On each side of a standing frame, a post beside the user's ribs carries one end of a chest support, and this part links the two. With the post's axis as datum, the chest support's tube runs across the frame 135 mm ahead; it has a 12.6 mm bore, and its open end is 93.5 mm inboard, with a clamping screw 30 mm further in. The post is 20 mm square and has a 12.2 mm cross-hole running fore and aft. The frame's width is adjustable, so the post may move 20 mm inward or 25 mm outward while the chest tube stays. Users lean forward on the support with 300 N, shared by two sides. We need 400 a year.

Both neighbours have round holes at right angles to each other, so one bent tube joins them without a welded corner. I take seamless S355 tube, 12 × 2 mm, which fits both bores.

At the widest setting, 150 N acts 118.5 mm inboard of the post's line, where the arm enters the chest tube. That is 17.8 N m on 136 mm³, or 131 MPa.

The bend has a 30 mm radius on its centre line, 2.5 times the diameter. It ends well before the chest tube, even with the frame at its narrowest. From the corner, the rear leg is 147 mm long; it passes right through the post and stands 2 mm out behind, where it can be welded.

The cross leg is 173.5 mm long, so 80 mm lie in the chest tube as drawn and 55 mm at the widest. The screw then still bears 25 mm from the arm's end.

The model, in build123d:

```python
"""Chest arm, built about the corner of its centre lines: x runs rearward, y inboard, and the post's axis stands at x = 135, y = 0."""

from build123d import *

LEG_Y = 270
RAIL_TUBE = (40, 20, 1.5, 3)
POST_TUBE = (20, 20, 1.5, 3)
POST_SLEEVE, BAR_SLEEVE = (25, 25, 2, 3), (20, 40, 2, 3)  # 1 of play leaves room for the tubes' scatter, seam and coat
ROD_D = 12
THICK = 6
POST_HALF, POST_SLEEVE_HALF = POST_TUBE[0] / 2, POST_SLEEVE[0] / 2
PIVOT_GAP = RAIL_TUBE[0]
HANGER_T = 8
HANGER_Y = LEG_Y - PIVOT_GAP / 2 - HANGER_T
SIDE_Y = HANGER_Y - BAR_SLEEVE[0] / 2
POST_Y = SIDE_Y - BAR_SLEEVE[0] / 2 - THICK - POST_SLEEVE_HALF
CHEST_X = -135
CHEST_ARM_END = 30
ARM_R = 30
CHEST_ARM_WALL = 2


def ring(outer, inner):
    with BuildSketch() as section:
        Circle(outer / 2)
        Circle(inner / 2, mode=Mode.SUBTRACT)
    return section.sketch


diameter = ROD_D
wall = CHEST_ARM_WALL
fore = POST_HALF + 2 - CHEST_X
across = POST_Y - CHEST_ARM_END

with BuildPart() as arm:
    with BuildLine() as path:
        FilletPolyline((fore, 0), (0, 0), (0, across), radius=ARM_R)
    sweep(Plane.YZ.offset(fore) * ring(diameter, diameter - 2 * wall), path.line)

result = arm.part
```
